The shot of a resist pump is set by a stop in the lower end of its stainless stem, which is threaded M20×1 for 43 mm. From that end, with the pump at rest, a shoulder screw that moves with the piston has its 13 mm head from 3.5 to 9 mm up and its 8 mm shoulder above that, as far as a collar 29 mm up; the stop must catch the head after any stroke from 0 to 14 mm, where each millimetre gives 2.73 mL, and bear 1.2 kN. The shoulder screw is put in last, from below; the stop is also turned from below, with a flat blade, and a nylon-tipped screw 6 mm up holds its setting; yearly need 120.

A threaded cup, open downward, lets the shoulder screw rise inside it and catches its head on the floor. With a 1 mm pitch each turn changes the dose by 2.73 mL, so 30 mL is 11 turns.

Brass C360 turns easily and does not seize in a stainless thread that is adjusted often.

The 8.5 mm hole passes the shoulder, and the 14 mm bore the head. The floor is 5 mm thick: with 14 mm of stroke it uses 19 of the shoulder's 20 mm, and the last millimetre keeps it off the collar. The head bears on a ring of 76 mm², so 1.2 kN presses with 16 MPa.

The cup is 22 mm deep. At full dose the resting head takes up 19.5 mm, which leaves the 2 mm slot in the rim free for the blade. The whole screw is 27 mm long, so the lock screw meets thread at every setting, and at zero dose 14 mm still engage.

The part in build123d (millimetres):

```python
"""Dose screw. A cup, open downward, with its top on z = 0. The shoulder screw's head rises against its floor, which ends the dose."""

from build123d import *

UP = (0, 0, 1)
DOWN = (0, 0, -1)
RIGHT = (1, 0, 0)
BACK = (0, 1, 0)
ORIGIN = (0, 0, 0)
CUT = Mode.SUBTRACT
STEM_THREAD = 20
DOSE_L = 27
DOSE_FLOOR = 5
DOSE_BORE = 14
DOSE_HOLE = 8.5
DOSE_SLOT = (2, 2)


def facing(at, way, across=None):
    """A place whose z points along way."""
    return Location(Plane(origin=at, x_dir=across or (BACK if abs(way[0]) > 0.9 else RIGHT), z_dir=way))


def block(x0, x1, y0, y1, z0, z1, mode=Mode.ADD):
    with Locations(((x0 + x1) / 2, (y0 + y1) / 2, (z0 + z1) / 2)):
        Box(abs(x1 - x0), abs(y1 - y0), abs(z1 - z0), mode=mode)


def boss(d, length, points=(ORIGIN,), way=UP, mode=Mode.ADD):
    with Locations(*[facing(p, way) for p in points]):
        Cylinder(d / 2, length, align=(Align.CENTER, Align.CENTER, Align.MIN), mode=mode)


def drill(d, depth, points=(ORIGIN,), way=UP):
    boss(d, depth, points, way, CUT)


def turned(*profile, mode=Mode.ADD):
    """A profile of (radius, z) turned about z; a third number makes the way to that point an arc that bulges so far."""
    with BuildSketch(Plane.XZ) as outline:
        with BuildLine():
            for a, b in zip(profile, (*profile[1:], profile[0])):
                SagittaArc(a[:2], b[:2], -b[2]) if len(b) > 2 else Line(a[:2], b)
        make_face()
    revolve(outline.sketch, Axis.Z, mode=mode)


r, (wide, deep) = STEM_THREAD / 2, DOSE_SLOT
with BuildPart() as p:
    turned((0, 0), (r - 1, 0), (r, -1), (r, 1 - DOSE_L), (r - 1, -DOSE_L), (0, -DOSE_L))
    drill(DOSE_BORE, DOSE_L - DOSE_FLOOR, [(0, 0, -DOSE_L)])
    drill(DOSE_HOLE, DOSE_FLOOR, way=DOWN)
    block(-r, r, -wide / 2, wide / 2, -DOSE_L, deep - DOSE_L, CUT)

result = p.part
```
